This part closes the side of a worm gearbox, holds one output bearing and shaft seal, and carries the driven machine's mounting face. Distances are from the gear's middle plane, along the output axis.

The case has a flat joint at 27 mm round a 68 mm bore, four M6 threads 10.5 mm deep on a 77.5 mm circle, and 91 mm of room across, but only 90 mm at one corner, in the first 0.3 mm outside the joint. The bearing, 55 mm outside, lies from 16.5 to 29.5 mm, with a 0.5 mm shim outside it and 0.05 mm of play. A 40 x 7 mm seal ends at 37.5 mm. The machine needs a face at 36.5 mm, a 60 mm spigot up to 39 mm, and four M6 threads on a 75 mm circle, midway between the case's.

The bearing brings 3.6 kN sideways and 0.4 kN outwards. Inside is warm oil at up to 0.4 bar. We need 30,000 a year.

The radial load shouldn't rest on screws, so a 67.96 mm spigot, 10 mm long, fits the case's bore and carries it. An O-ring groove in this spigot, 65 mm across, squeezes a 2 mm cord by 25% and lets the joint close metal to metal.

At this volume the part is die cast in aluminium A380 and turned on both sides. The bearing seat, seal seat and both spigots share one axis. A solid disc would have thick lumps, so two rings of eight pockets are cored from outside: one set leaves a 3.5 mm floor over the joint, the other about 3.4 mm over the bearing's shoulder.

Eight lobes carry the holes. At 90 mm across, one would have no gap to the case at its tight corner, so they are turned to 89.5 mm, which leaves 0.25 mm. Four have 6.4 mm deep counterbores, so that 6 mm screw heads lie 0.4 mm below the machine's face. They leave 3.1 mm under the heads; 5.8 kN of clamping on 35 mm², between a head's 9.4 mm bearing face and the 6.6 mm hole, is 166 MPa; die-cast A380 bears at least 200 MPa under a screw head. The other four are tapped through, 9.5 mm deep.

The part in build123d (millimetres):

```python
"""Output cover."""

from math import cos, radians, sin, tan
from build123d import *

DRAFT, STOCK = 1.5, 0.5
SLOPE = tan(radians(DRAFT))
FACE_D, FACE_Y, SPIGOT_Y, SPIGOT_D, TAPPED_CIRCLE = 87, 36.5, 39, 60, 75
JOINT_Y, HEAD_Y, LEDGE_Y, COVER_D, COVER_CIRCLE, COUNTERBORE_D = 27, 30.1, 30.5, 89.5, 77.5, 10.5
LOBES, SCALLOP_AT, SCALLOP_R, POCKET_RING_R = 8, 54, 17, 25.3
HALF_LOBE = 180 / LOBES
OPENING_D = 68
WALL_Y = 17
RING_Y = 23
RING_GROOVE_D = 65
RING_GROOVE_W = 2.65
OUTPUT_BEARING = (30, 55, 13, 38)
OUTPUT_SEAL = (30, 40, 7)
SLIP = 0.04
END_PLAY = 0.05
OUTPUT_SEAT_D, OUTPUT_SEAT_Y = OUTPUT_BEARING[1], WALL_Y + OUTPUT_BEARING[2]
SCREW_D, TAP_DRILL, CLEAR_D = 6, 5, 6.6


def polar(r, angle):
    return r * cos(radians(angle)), r * sin(radians(angle))


COVER_SCREWS = [polar(COVER_CIRCLE / 2, 90 * k) for k in range(4)]
TAPPED_HOLES = [polar(TAPPED_CIRCLE / 2, 45 + 90 * k) for k in range(4)]


def turned(*profile, on=Plane.XY):
    """A solid of revolution from (radius, height) corners."""
    with BuildPart() as solid:
        with BuildSketch(Plane.XZ):
            Polygon(*profile)
        revolve(axis=Axis.Z)
    return on * Rot(Z=100) * solid.part


def drafted(sketch, on, depth, angle=DRAFT, rounded=0):
    """The faces of a sketch raised from a plane, narrowing by the draft, with their far edges rounded."""
    prisms = [Solid.extrude(face, (0, 0, depth)) for face in sketch.sketch.faces()]
    tapered = [p.draft(p.faces().filter_by(Plane.XY, reverse=True), Plane.XY, angle) for p in prisms]
    return [on * (t.fillet(rounded, t.edges().group_by(Axis.Z)[-1]) if rounded else t) for t in tapered]


def down_from(z):
    return Plane((0, 0, z), x_dir=(1, 0, 0), z_dir=(0, 0, -1))


def core_pins(places, d, face, depth):
    """Tapered leads that are cast where holes of size d are drilled."""
    r = d / 2 - 0.25
    return [Pos(at) * turned((0, face + STOCK), (r, face + STOCK), (r - depth * tan(radians(2)), face - depth), (0, face - depth)) for at in places]


def lobes(face_d, foot):
    """The eight-lobed side face, drafted from its foot."""
    grow = (FACE_Y - foot) * SLOPE
    with BuildSketch() as outline:
        Circle(face_d / 2 + grow)
        with PolarLocations(SCALLOP_AT, LOBES, HALF_LOBE):
            Circle(SCALLOP_R - grow, mode=Mode.SUBTRACT)
        fillet([v for v in outline.vertices() if abs(v.Y) > 0.1], 4)
    spigot = turned((0, FACE_Y), (SPIGOT_D / 2 + STOCK + 0.1, FACE_Y), (SPIGOT_D / 2 + STOCK, SPIGOT_Y + STOCK), (0, SPIGOT_Y + STOCK))
    return drafted(outline, Plane.XY.offset(foot), FACE_Y + STOCK - foot)[0] + spigot


def face_pockets(floor, spread):
    """Two rings of eight cored pockets, between the lobes and in the spigot."""
    with BuildSketch() as outer:
        Polygon((0, 0), polar(SCALLOP_AT, -spread), polar(SCALLOP_AT, spread))
        Circle(SPIGOT_D / 2 + 1, mode=Mode.SUBTRACT)
        with Locations((SCALLOP_AT, 0)):
            Circle(SCALLOP_R + 2, mode=Mode.SUBTRACT)
        fillet([v for v in outer.vertices() if abs(v.Y) > 1], 1.1)
    with BuildSketch() as inner:
        Polygon((0, 0), polar(SCALLOP_AT, -HALF_LOBE), polar(SCALLOP_AT, HALF_LOBE))
        Circle(POCKET_RING_R + 2, mode=Mode.INTERSECT)
        Circle(POCKET_RING_R - 2, mode=Mode.SUBTRACT)
        with Locations(polar(POCKET_RING_R, -HALF_LOBE), polar(POCKET_RING_R, HALF_LOBE)):
            Circle(2.5, mode=Mode.SUBTRACT)  # ejector bosses
        fillet([v for v in inner.vertices() if abs(v.Y) > 1], 0.8)
    pair = drafted(outer, down_from(FACE_Y + STOCK), FACE_Y + STOCK - floor, 2, 0.5) + drafted(inner, down_from(SPIGOT_Y + STOCK), 6, 2, 0.5)
    return [p.rotate(Axis.Z, (2 * k + 1) * HALF_LOBE) for k in range(LOBES) for p in pair]


def cover_casting():
    plug, seat, seal = OPENING_D / 2 + 0.3, OUTPUT_SEAT_D / 2 - 0.3, OUTPUT_SEAL[1] / 2 - 0.3
    start, joint, floor = WALL_Y - STOCK, JOINT_Y - STOCK, OUTPUT_SEAT_Y - STOCK
    face = lobes(COVER_D + 0.1, joint)  # turned to COVER_D over their whole height
    with BuildPart() as casting:
        add(face + turned((0, joint), (COVER_D, joint), (COVER_D, LEDGE_Y), (0, LEDGE_Y)))
        fillet(casting.faces().filter_by_position(Axis.Z, LEDGE_Y - 0.01, LEDGE_Y + 0.01)[0].inner_wires()[0].edges(), 1.2)
        add(turned((0, joint), (FACE_D / 2, joint), (FACE_D / 2 - 0.15, LEDGE_Y + 2), (0, LEDGE_Y + 2)), mode=Mode.INTERSECT)
        add([face, turned((0, start), (plug, start), (plug + 0.3, joint), (0, joint))])
        add(turned((0, start), (seat, start), (seat - 0.5, floor), (seal - 0.5, floor), (seal, SPIGOT_Y + STOCK), (0, SPIGOT_Y + STOCK)), mode=Mode.SUBTRACT)
        add(face_pockets(LEDGE_Y, 12), mode=Mode.SUBTRACT)
        add(core_pins(COVER_SCREWS, COUNTERBORE_D, FACE_Y, FACE_Y - HEAD_Y - STOCK) + core_pins(TAPPED_HOLES, TAP_DRILL, FACE_Y, FACE_Y - joint), mode=Mode.SUBTRACT)
    return casting.part


plug, seat, seal, groove = (OPENING_D - SLIP) / 2, OUTPUT_SEAT_D / 2, OUTPUT_SEAL[1] / 2, RING_GROOVE_D / 2
low, high = RING_Y - RING_GROOVE_W / 2, RING_Y + RING_GROOVE_W / 2
with BuildPart() as cover:
    add(cover_casting())
    add(turned((seat, WALL_Y + 1), (seat + 0.6, WALL_Y), (plug - 0.6, WALL_Y), (plug, WALL_Y + 1), (plug, low), (groove, low), (groove, high), (plug, high),
               (plug, JOINT_Y), (COVER_D / 2, JOINT_Y), (COVER_D / 2, FACE_Y), (SPIGOT_D / 2, FACE_Y), (SPIGOT_D / 2, SPIGOT_Y - 0.5), (SPIGOT_D / 2 - 0.5, SPIGOT_Y),
               (seal + 0.9, SPIGOT_Y), (seal, SPIGOT_Y - 1.5), (seal, OUTPUT_SEAT_Y + END_PLAY), (seat, OUTPUT_SEAT_Y + END_PLAY)), mode=Mode.INTERSECT)
    with Locations(Pos(Z=FACE_Y)):
        with Locations(*COVER_SCREWS):
            CounterBoreHole(CLEAR_D / 2, COUNTERBORE_D / 2, FACE_Y - HEAD_Y)
        with Locations(*TAPPED_HOLES):
            CounterSinkHole(SCREW_D / 2, CLEAR_D / 2, counter_sink_angle=90)

result = cover.part
```
